Between a sealed motor and the spinning disc of a spray nozzle sits a fixed cover. It brings the liquid in and keeps it off the shaft. Z = 0 is the motor housing's underside, minus toward the disc.

- Housing: foot 47 mm across, 3.5 thick, four M2.5 threads on a 42.5 mm circle, at 45°, 135°, 225° and 315°. A 12.5 mm scallop at radius 28, angle 293°, leaves room for the inlet. A 30 × 1.5 O-ring seals the joint.
- Inlet: M5 push-in fitting for 6 mm hose at that place, facing up, seated at +3.5. Meter 2 l/min at 1 bar.
- Feed plate: closes a ring gallery of radius 9.2 to 13.2, and a 6 mm channel from the inlet, at -6.2.
- Shaft 5.95 mm; a 14 mm slinger turns with its top at -6.
- Disc: teeth from radius 41.8 outward, tops at -5; screw heads up to -7.4 at radius 38.5.

Crop chemicals; the housing may reach nearly 90 °C.

Acetal takes up little water and keeps its size, which matters beside a disc at full speed. The cover is moulded with a straight pull, parted under the rim, and a pin cores the inlet port.

The port is 2.2 mm: 0.62 × 3.8 mm² × 14.1 m/s is 2.0 l/min at 1 bar, before the fitting's own loss. A stainless insert above it takes the M5 thread.

The rim is 82 mm across. It dips 1.5 mm inside the ring of teeth with 0.9 mm of clearance, so spray has a narrow way back. The top slopes down from the housing, so liquid runs off.

Round the shaft I build a labyrinth. A 7 mm hole has a 10 mm skirt that ends 0.8 mm above the slinger, and the gallery's inner wall stands 0.7 mm outside it. A low step centres the cover on the housing's foot. The deck is 2.5 mm thick, with bosses under the screws.

CAD program (build123d, mm):

```python
"""Cover."""

from math import cos, radians, sin, tan
from build123d import *

DRAFT = 1
LEAD_IN = 0.3
M25_CLEAR = 2.9
GROOVE_W = 2
GROOVE_DEPTH = 1.15
COVER_RING = 30
COVER_D, COVER_RIM_Z, COVER_T = 82, -4.5, 2
DECK_T, PILOT_H, PILOT_LAND = 2.5, 0.8, 1
COVER_BOSS_D, COVER_BOSS_H = 6, 4.5
SHAFT_HOLE, SKIRT_D, SKIRT_Z = 7, 10, -5.2  # labyrinth round the shaft
GALLERY_R0, GALLERY_R1, GALLERY_WALL, GALLERY_Z, CHANNEL_W = 9.2, 13.2, 1.5, -6.2, 6
INLET_R, INLET_AT, INLET_BOSS_D, INLET_THREAD = 28, 293, 11, 5  # M5 port
PORT_D, PORT_INSERT_L = 2.2, 5  # the port meters 2 l/min at the pump's 1 bar
RIB_R, RIB_AT, RIB_W, RIB_H, PIP_D, PIP_H = 37.8, 277, 4.5, 0.6, 3, 1.4  # a low rib from the inlet's boss to the rim
FLANGE_D, FOOT_T, BOLT_R = 47, 3.5, 21.25
UP = (Align.CENTER, Align.CENTER, Align.MIN)
DOWN = (Align.CENTER, Align.CENTER, Align.MAX)


def polar(radius, angle):
    return radius * cos(radians(angle)), radius * sin(radians(angle))


def lean(height, angle=DRAFT):
    """What a wall of this height loses to its draft."""
    return height * tan(radians(angle))


BOLTS = [polar(BOLT_R, 45 + 90 * k) for k in range(4)]


def half_section(corners):
    """A sketch to revolve about Z. A corner is (radius, z), or (radius, z, fillet); a negative fillet is a chamfer."""
    with BuildSketch(Plane.XZ, mode=Mode.PRIVATE) as section:
        Polygon(*[corner[:2] for corner in corners], align=None)
        for r, z, size in (corner for corner in corners if len(corner) == 3):
            vertex = section.vertices().sort_by_distance((r, z, 0))[0]
            if size > 0:
                fillet(vertex, size)
            else:
                chamfer(vertex, -size)
    return section.sketch


def passage_sketch(z, grow):
    """The ring gallery and the channel that feeds it from the inlet, grown on every side."""
    with BuildSketch(Plane.XY.offset(z), mode=Mode.PRIVATE) as passage:
        Circle(GALLERY_R1 + grow)
        with Locations(polar(INLET_R / 2, INLET_AT)):
            SlotCenterToCenter(INLET_R, CHANNEL_W + 2 * grow, rotation=INLET_AT)
        fillet(passage.vertices().sort_by_distance((*polar(GALLERY_R1, INLET_AT), 0))[:2], 3 - grow)
        Circle(GALLERY_R0 - grow, mode=Mode.SUBTRACT)
    return passage.sketch


def make_cover_rib(crest):
    """The rib follows the cover's slope, which begins at the radius crest, and ends in a round pip."""
    end = polar(RIB_R, RIB_AT)
    pip = COVER_RIM_Z + (PILOT_H - COVER_RIM_Z) * (COVER_D / 2 - RIB_R) / (COVER_D / 2 - crest)
    with BuildPart(mode=Mode.PRIVATE) as rib:
        with BuildSketch(Plane.XY.offset(COVER_RIM_Z - 1)):
            SlotCenterPoint((Vector(end) + Vector(polar(INLET_R + 2, INLET_AT))) / 2, end, RIB_W)
        extrude(amount=RIB_H + PILOT_H - COVER_RIM_Z + 1, taper=DRAFT)
        revolve(half_section([
            (crest, PILOT_H - 0.5), (COVER_D / 2, COVER_RIM_Z - 0.5), (COVER_D / 2, COVER_RIM_Z + RIB_H), (crest, PILOT_H + RIB_H)]),
            Axis.Z, mode=Mode.INTERSECT)
        with Locations((*end, pip)):
            Cone(PIP_D / 2, PIP_D / 2 - lean(PIP_H, 5 * DRAFT), PIP_H, align=UP)
    return rib.part


pilot = FLANGE_D / 2 + 0.1
rib = make_cover_rib(pilot + PILOT_LAND)
with BuildPart() as cover:
    revolve(half_section([
        (SHAFT_HOLE / 2 + lean(-SKIRT_Z), SKIRT_Z), (SKIRT_D / 2 - lean(DECK_T), SKIRT_Z), (SKIRT_D / 2, -DECK_T),
        (INLET_R + 1, -DECK_T), (COVER_D / 2 - 1, COVER_RIM_Z - COVER_T), (COVER_D / 2, COVER_RIM_Z - COVER_T),
        (COVER_D / 2 - lean(COVER_T), COVER_RIM_Z, 0.8), (pilot + PILOT_LAND, PILOT_H), (pilot, PILOT_H, -LEAD_IN), (pilot, 0),
        (COVER_RING / 2 + GROOVE_W, 0), (COVER_RING / 2 + GROOVE_W, -GROOVE_DEPTH), (COVER_RING / 2, -GROOVE_DEPTH),
        (COVER_RING / 2, 0), (SHAFT_HOLE / 2, 0)]), Axis.Z)
    depth = -GALLERY_Z - DECK_T
    extrude(passage_sketch(GALLERY_Z, GALLERY_WALL), amount=depth, taper=-DRAFT)
    with Locations((*polar(INLET_R, INLET_AT), -DECK_T - 0.5)):
        rise = FOOT_T + DECK_T + 0.5
        Cone(INLET_BOSS_D / 2 + lean(rise), INLET_BOSS_D / 2, rise, align=UP)
    add(rib)
    extrude(passage_sketch(GALLERY_Z, 0), amount=depth, taper=DRAFT, mode=Mode.SUBTRACT)
    with Locations(polar(INLET_R, INLET_AT)):
        Hole(PORT_D / 2)
    with Locations((*polar(INLET_R, INLET_AT), FOOT_T)):
        Cylinder((INLET_THREAD + 1) / 2, PORT_INSERT_L, align=DOWN, mode=Mode.SUBTRACT)
    with Locations(*[(x, y, -COVER_BOSS_H) for x, y in BOLTS]):
        Cone(COVER_BOSS_D / 2, COVER_BOSS_D / 2 + 0.1, COVER_BOSS_H - DECK_T, align=UP)
        Hole(M25_CLEAR / 2)

result = cover.part
```
